The last segment of a prosthetic thumb carries a soft cap and is curled by a link. From its joint's axis, x points to the tip and z to the gripping side. The thumb's middle segment ends there in a tongue 7.6 mm wide with a 3 mm radius and a flat underside at z −3, and turns on a 2 mm pin, one end of which is knurled to 2.15 mm to hold in this part. The curling link joins at x −7.1, z −6.4 with another 2 mm pin, in a slot 3.6 mm wide. The cap covers everything from x 8 to 22, and where it begins the thumb is about 15 mm wide and 12 mm thick. Grips press up to 7.5 N on the cap 15 mm from the joint, sometimes on its face and sometimes on a flat turned 45° toward the fingers. The segment must stop when straight. It will meet sweat and rain, and we need 50 a year.

A fork, a thin tail and a rounded core in one piece suit powder printing in PA12, with both pin holes reamed: a press fit at the joint, and 0.1 mm of running clearance in the tail.

The fork opens 8.2 mm, 0.3 mm a side beyond the tongue, and its mouth is chamfered to lead the tongue in. The tail is a 3 mm plate, which leaves 0.3 mm a side in the link's slot. Its top is a flat that meets the tongue's underside when the thumb is straight. About 5 mm from the pin it then bears 7.5 × 15 / 5 = 22 N on some 6 mm², under 4 MPa.

Since grips touch the cap from two directions, a pad on one face would not do. Past x 8 the body steps down to a tapered peg that ends at x 14.5, and the cap is bonded all round it.

The model, in CadQuery:

```python
"""Thumb tip."""

import math
import cadquery as cq

TIP_L = 22
TAIL_L, TAIL_ANGLE = 9.5, -138
PIN_D = 2
PRESS = -0.01
RUN = 0.1
PRESS_D, RUN_D = PIN_D + PRESS, PIN_D + RUN
PLAY, PLATE_T, LEAD_IN = 0.3, 3, 0.5
FORK = 8
TIP_TONGUE = 3.8
TIP_BOSS = 3
THUMB_TIP_ROWS = [(-3, 7.3, -8.4, -1, 2.9, 4), (2, 7.7, -7.8, -1, 4.5, 3.2), (7, 7.7, -6.9, -0.8, 5.1, 2.6), (14, 7.2, -5.6, -0.5, 4.7, 2.4), (19, 5.7, -4.3, -0.4, 3.5, 2.2), (21, 3.9, -3.1, -0.4, 2.3, 2), (TIP_L, 1.6, -1.6, -0.4, 0.8, 2)]
CAP_FROM, CAP_PEG = 8, [(7, 5.4, -4.6, -0.8, 2.9, 3), (14.5, 3.8, -3.2, -0.5, 2.3, 3)]  # the thumb's pad is a cap on a peg


def polar(r, angle):
    return (r * math.cos(math.radians(angle)), r * math.sin(math.radians(angle)))


def side(points, half):
    """Extrudes an outline in x and z to both sides of the middle."""
    return cq.Workplane("XZ").polyline(points).close().extrude(half, both=True)


def pin_hole(x, z, d):
    return cq.Workplane("XZ").moveTo(x, z).circle(d / 2).extrude(2 * FORK, both=True)


def section(x, half, back, mid, front, n, count=32):
    """A closed superellipse across x."""
    points = []
    for k in range(count):
        t = 2 * math.pi * k / count - math.pi / 2
        r = (abs(math.cos(t)) ** n + abs(math.sin(t)) ** n) ** (-1 / n)
        s, rise = r * math.cos(t), r * math.sin(t)
        points.append(cq.Vector(x, half * s, mid + rise * (front - mid if rise > 0 else mid - back)))
    edge = cq.Edge.makeSpline(points, periodic=True, parameters=[6 * k for k in range(count + 1)])
    return cq.Wire.assembleEdges([edge])


def body(rows):
    """A smooth solid through the rows."""
    return cq.Workplane(obj=cq.Solid.makeLoft([section(*row) for row in rows]))


def fork_mouth(x, half, z0, z1):
    """Chamfers a fork's two inner edges at x, to lead the tongue in."""
    mouth = (
        cq.Workplane("XY", origin=(0, 0, z0))
        .polyline([(x + LEAD_IN, half), (x, half), (x, half + LEAD_IN)])
        .close()
        .extrude(z1 - z0)
    )
    return mouth.mirror("XZ", union=True)


TAIL = polar(TAIL_L, TAIL_ANGLE)


def tip(rows):
    room = TIP_BOSS + PLAY
    slot = (
        side([(-5, -room), (room, -room), (room, 8), (-5, 8)], TIP_TONGUE + PLAY)
        .edges(">X and <Z")
        .fillet(3)
    )
    rear, low = TAIL[0] - 2.6, TAIL[1] - 2.6
    # the tail; its top stops under the middle segment
    tail = (
        side([(0, -4), (-3.5, -4), (-4, -TIP_BOSS), (-6, -TIP_BOSS), (rear, -4.4), (rear, low), (TAIL[0] + 0.5, low), (-3, -8), (0, -7.5)], PLATE_T / 2)
        .edges("|Y")
        .edges(cq.selectors.NearestToPointSelector((rear, 0, -4.4)))
        .fillet(2.4)
        .edges("|Y")
        .edges(cq.selectors.NearestToPointSelector((rear, 0, low)))
        .fillet(2.6)
    )
    return (
        body(rows)
        .cut(slot)
        .union(tail)
        .cut(fork_mouth(rows[0][0], TIP_TONGUE + PLAY, -room, 8))
        .cut(pin_hole(0, 0, PRESS_D))
        .cut(pin_hole(*TAIL, RUN_D))
    )


pad = cq.Workplane("YZ", origin=(CAP_FROM, 0, 0)).rect(40, 40).extrude(TIP_L)

result = tip(THUMB_TIP_ROWS).cut(pad).union(body(CAP_PEG))
```
